Five leads, 1.3 and 1.6 mm thick, come up through a slot in a motor's aluminium housing. Its edge must not chafe them. Above it a loose connector has to be kept from rattling, and one part should do both.

Datum: the slot's centre, on the housing's flat top. The slot is 27 mm long (along the motor) and 11 wide, with round ends, through a wall 3.0 to 3.4 mm thick. The connector is 17.2 mm wide and lies from 15.5 mm ahead of the datum to 1.5 behind. It should be pressed up against a lid, with its underside 4.8 mm above the top. An earth wire runs along one side, its near edge 8.2 mm from the centre line. The part goes in from above, before the leads. Warm, with vibration; 30,000 a year.

Rubber suits both jobs: it cushions the edge and acts as the connector's spring. NBR stands the warmth and any oil, and one pressing makes the part.

The lining is a sleeve 0.15 mm larger than the slot on every side, so it holds by its own squeeze. Its wall is 0.95 mm, which leaves a way of 25.4 by 9.4 mm for the leads. It is 3.6 mm deep and so covers the whole wall, including the lower edge.

Two ears, 6 by 3 mm, stand on the long sides. They overlap the housing's top, so the sleeve can't fall through the slot. They are 5.3 mm high, and the connector squeezes them by 0.5 mm against the lid. They lie between 6 mm ahead of the datum and the datum itself, under the connector's rear half, and end 7.7 mm from the centre line, clear of the earth wire. Their sides taper by 2° to leave the mould.

CAD program (FreeCAD, mm):

```python
"""Slot grommet. Lines the wire slot and hangs on two ears, which press the winding socket to the block's roof; z = 0 is the housing's top."""

import math

import FreeCAD as App
import Part
from FreeCAD import Vector

FRAME = 80
CORE_DRAFT = 2
WIRE_SLOT_AT, WIRE_SLOT_L, WIRE_SLOT_W = 115.5, 27, 11
LINING_T, LINING_H, LINING_SQUEEZE = 0.8, 3.6, 0.15  # the slot's grommet
LINING_EAR_AT, LINING_EAR = 112.5, (6, 3)  # two ears, which carry the winding socket
BLOCK_H = 11.2
BLOCK_WALL = 1.8
PAD_FITTED = 1
WINDING_SOCKET = (17.2, 17, 5.6)
SOCKET_SQUEEZE = 0.5
SOCKET_Z = FRAME + PAD_FITTED + BLOCK_H - BLOCK_WALL - WINDING_SOCKET[2] / 2  # the socket lies against the block's roof


def rounded_wire(centres, r):
    """Wire around equal corner arcs, counterclockwise from the +x side."""
    step = 360 / len(centres)
    start = 0 if len(centres) == 4 else -90
    arcs = [
        Part.makeCircle(r, c, Vector(0, 0, 1), start + i * step, start + (i + 1) * step)
        for i, c in enumerate(centres)
    ]
    edges = []
    for i, arc in enumerate(arcs):
        following = arcs[(i + 1) % len(arcs)]
        edges += [arc, Part.makeLine(arc.Vertexes[-1].Point, following.Vertexes[0].Point)]
    return Part.Wire(edges)


def slot(length, width):
    x = (length - width) / 2
    wire = rounded_wire([Vector(x, 0, 0), Vector(-x, 0, 0)], width / 2)
    return Part.Face(wire).extrude(Vector(0, 0, -LINING_H))


def ear_profile(x, y, z, inset):
    dx, dy = LINING_EAR[0] / 2 - 0.5, LINING_EAR[1] / 2 - 0.5
    corners = [(dx, dy), (-dx, dy), (-dx, -dy), (dx, -dy)]
    return rounded_wire([Vector(x + cx, y + cy, z) for cx, cy in corners], 0.5 - inset)


ear_h = SOCKET_Z - WINDING_SOCKET[2] / 2 - FRAME + SOCKET_SQUEEZE
grommet = slot(WIRE_SLOT_L + 2 * LINING_SQUEEZE, WIRE_SLOT_W + 2 * LINING_SQUEEZE).cut(
    slot(WIRE_SLOT_L - 2 * LINING_T, WIRE_SLOT_W - 2 * LINING_T)
)

ears = []
for side in (-1, 1):
    x = LINING_EAR_AT - WIRE_SLOT_AT
    y = side * ((WIRE_SLOT_W + LINING_EAR[1]) / 2 - LINING_T)
    bottom = ear_profile(x, y, 0, 0)
    top = ear_profile(x, y, ear_h, ear_h * math.tan(math.radians(CORE_DRAFT)))
    ears.append(Part.makeLoft([bottom, top], True, True))

result = grommet.multiFuse(ears).removeSplitter()
Part.show(result)
```
